Owners must lift this cover off by hand to reach the plug of a robot's attachment hitch; it keeps rain and grass off, and 3,000 are needed a year. With x from the robot's rear, y from its middle and z from the ground, it rests on a steel roof at z 326 with 5.2 mm holes at x 558, y ±88; a handle, 114 mm wide overall, rises from the roof at x 638; latches at x 650 reach y ±126, and their 4 mm levers come up to z 353 and work between y 88 and 125 on each side; a neck 202 mm wide with its top at z 305 enters from the front. The whole hitch tilts back 15° about x 602, z 190, between hull walls that stand 278 mm apart and end at x 598. The plug is reached through the roof, which has a window on each side, x 572 to 626 and y 12 to 92. The hood's front corners overhang the cover's rear corners as far as x 546, some 30 mm above them, so the cover has to move 12 mm forward on its way up, once it is clear of the levers.

Nothing loads this cover but its own weight and shaking, so it is a 3 mm ASA moulding that draws straight up.

Lifting off without a tool rules out screws. Two 4.5 mm pegs enter the roof's holes and hold the cover sideways, while three 8 x 4 mm magnets in cored bosses pull it onto the steel. A well with an open floor lets it pass over the handle, and two slots 7 mm wide and 64 mm long leave the latch levers free to work.

The well has to keep the rain off, too. With its floor open from x 592, where the well begins, up to 33 mm of each window's length would lie bare, and rain and clippings would fall in beside the plug. So the floor is closed as far as x 610, which still leaves the handle 4 mm when the cover moves forward. A 2 mm rubber flap glued on that floor, notched round the handle's feet, must reach on to x 630, 4 mm past the windows; it is a part of its own, still to be drawn, and without it 16 mm of each window's length stays bare. It bends as the handle passes, and takes up 2 of those 4 mm. Its edge hangs 3 mm above the roof, so some water can still run back under it while the hitch is tilted; the plug and its socket are sealed to IP67 and bear that.

The rear part is about 260 mm wide at its lower edge, so it swings between the hull walls with roughly 9 mm on each side. Ahead of x 629 it widens to about 278 mm and reaches down to z 205, which covers the latches; that part stays in front of the hull. The front is cut out round the neck with 7 mm above it and at least 11 mm at each side.

The part in FreeCAD (millimetres):

```python
"""Hitch cover."""

import FreeCAD as App
import Part
from FreeCAD import Vector
from math import radians, sin, tan

WALL = 3


def side_plane(y):
    """Sketch plane with x and z as its axes; it extrudes toward -Y."""
    return App.Placement(Vector(0, y, 0), App.Rotation(Vector(1, 0, 0), 90))


def end_plane(x):
    """Sketch plane with y and z as its axes; it extrudes toward +X."""
    return App.Placement(Vector(x, 0, 0), App.Rotation(Vector(1, 1, 1), 120))


def level(z):
    return App.Placement(Vector(0, 0, z), App.Rotation())


def both_sides(half, across=1):
    """A closed outline from the corners of one half, mirrored in its first (0) or second (1) coordinate."""
    other = [tuple(-v if k == across else v for k, v in enumerate(p)) for p in reversed(half)]
    return [*half, *other]


def pairs(places):
    """Each (x, y) with its twin on the other side."""
    return [(x, s * y) for x, y in places for s in (1, -1)]


def oblong(u0, u1, v0, v1, radius=0):
    return [(u0, v0, radius), (u1, v0, radius), (u1, v1, radius), (u0, v1, radius)]


def inset(corners, by):
    """The convex outline of (u, v, radius) corners moved inward."""
    moved = []
    for k, (u, v, radius) in enumerate(corners):
        here = Vector(u, v, 0)
        before, after = corners[k - 1], corners[(k + 1) % len(corners)]
        a = (here - Vector(before[0], before[1], 0)).normalize()
        b = (Vector(after[0], after[1], 0) - here).normalize()
        spot = here + (b - a) * (by / abs(a.cross(b).z))
        moved.append((spot.x, spot.y, radius and max(radius - by, 0.5)))
    return moved


def ring(corners, height=0):
    """The closed outline through (u, v, radius) corners, at a height over the XY plane."""
    spots = [Vector(p[0], p[1], height) for p in corners]
    turns = []
    for k, (p, here) in enumerate(zip(corners, spots)):
        if len(p) < 3 or not p[2]:
            turns.append((here, None, here))
            continue
        a = (spots[k - 1] - here).normalize()
        b = (spots[(k + 1) % len(spots)] - here).normalize()
        half = a.getAngle(b) / 2
        middle = here + (a + b).normalize() * (p[2] * (1 / sin(half) - 1))
        turns.append((here + a * (p[2] / tan(half)), middle, here + b * (p[2] / tan(half))))
    edges = []
    for (start, middle, end), after in zip(turns, [*turns[1:], turns[0]]):
        if middle is not None:
            edges.append(Part.Arc(start, middle, end).toShape())
        if (after[0] - end).Length > 1e-4:
            edges.append(Part.LineSegment(end, after[0]).toShape())
    return Part.Wire(edges)


def prism(corners, plane, depth, draft=0):
    """An outline extruded from a plane; with draft it narrows on its way."""
    if draft:
        top = inset(corners, depth * tan(radians(draft)))
        solid = Part.makeLoft([ring(corners), ring(top, depth)], True, True)
    else:
        solid = Part.Face(ring(corners)).extrude(Vector(0, 0, depth))
    solid.Placement = plane
    return solid


def rod(d, start, length, draft):
    """A round rod that goes up from a point and narrows on its way."""
    return Part.makeCone(d / 2, d / 2 - length * tan(radians(draft)), length, Vector(*start))


def screw_boss(x, y, foot, inside, hole):
    """A cored boss that hangs under a shell, down to the height foot; inside is the body that clips it."""
    return rod(hole + 4.2, (x, y, foot), 75, -0.6).cut(rod(hole, (x, y, foot), 75, 0.55)).common(inside)


LID_MAGNET = (8, 4)
COVER_REAR, COVER_BAND, COVER_NOSE, MOUNT_TOP = 537, 629, 674, 326
COVER_SECTION = [(132, 170, 0), (129, 322, 3), (105, 343, 14), (55, 353, 30)]
COVER_BAND_SECTION = [(140, 170, 0), (137, 324, 2), (100, 326, 0)]
COVER_WELL = [(592, 40, 8), (610, 60, 8), (700, 60, 0)]
COVER_FLOOR = 610  # the well's floor is closed up to here; a rubber flap, a part of its own, must be glued on it to cover the rest of the plug's windows
COVER_RIM = [(COVER_REAR, 290), (565, 262), (COVER_BAND + 2.5, 262), (COVER_BAND + 4.5, 205), (720, 205)]
LATCH_X = 650
COVER_MAGNETS, COVER_PEGS, PEG_D = [(558, 0), *pairs([(636, 76)])], pairs([(558, 88)]), 4.5  # the cover lifts off by hand, over the handle


def cover_body(t):
    body = prism(inset(both_sides(COVER_SECTION, 0), t), end_plane(500), 200)
    band = prism(inset(both_sides(COVER_BAND_SECTION, 0), t), end_plane(600), 100)
    band = band.common(prism([(COVER_BAND + t - 3, 160), (COVER_BAND + t + 1, 360), (710, 360), (710, 160)], side_plane(150), 300))
    body = body.fuse(band).removeSplitter()
    body = body.common(prism([(490, 160), (COVER_NOSE - t + 3, 160), (COVER_NOSE - t - 1, 360), (490, 360)], side_plane(150), 300))
    return body.cut(prism(inset(both_sides(COVER_WELL), -t), level(MOUNT_TOP + WALL - t), 40, -6))


def cover_span():
    span = prism([*COVER_RIM, (720, 400), (COVER_REAR - 2, 400)], side_plane(190), 380)
    return span.cut(prism(both_sides([(116, 190), (112, 312, 6)], 0), end_plane(660), 70))  # the deck's neck passes here


cover = cover_body(0).cut(cover_body(WALL))
cover = cover.common(cover_span())
for s in (1, -1):
    cover = cover.cut(prism(oblong(LATCH_X - 3.5, LATCH_X + 3.5, s * 68, s * 132, 1.5), level(315), 50))
cover = cover.cut(prism(inset(both_sides([(COVER_FLOOR - 0.5, COVER_WELL[2][1], 4), (COVER_NOSE - 7, COVER_WELL[2][1], 2)]), 0.5), level(MOUNT_TOP), WALL))  # the handle passes here

inside = cover_body(1)
bosses = [screw_boss(x, y, MOUNT_TOP, inside, LID_MAGNET[0] + 0.15) for x, y in COVER_MAGNETS]
pegs = [rod(PEG_D, (x, y, MOUNT_TOP - 4), 35, -0.6).common(inside) for x, y in COVER_PEGS]
cover = cover.multiFuse(bosses + pegs).removeSplitter()

result = cover
Part.show(result)
```
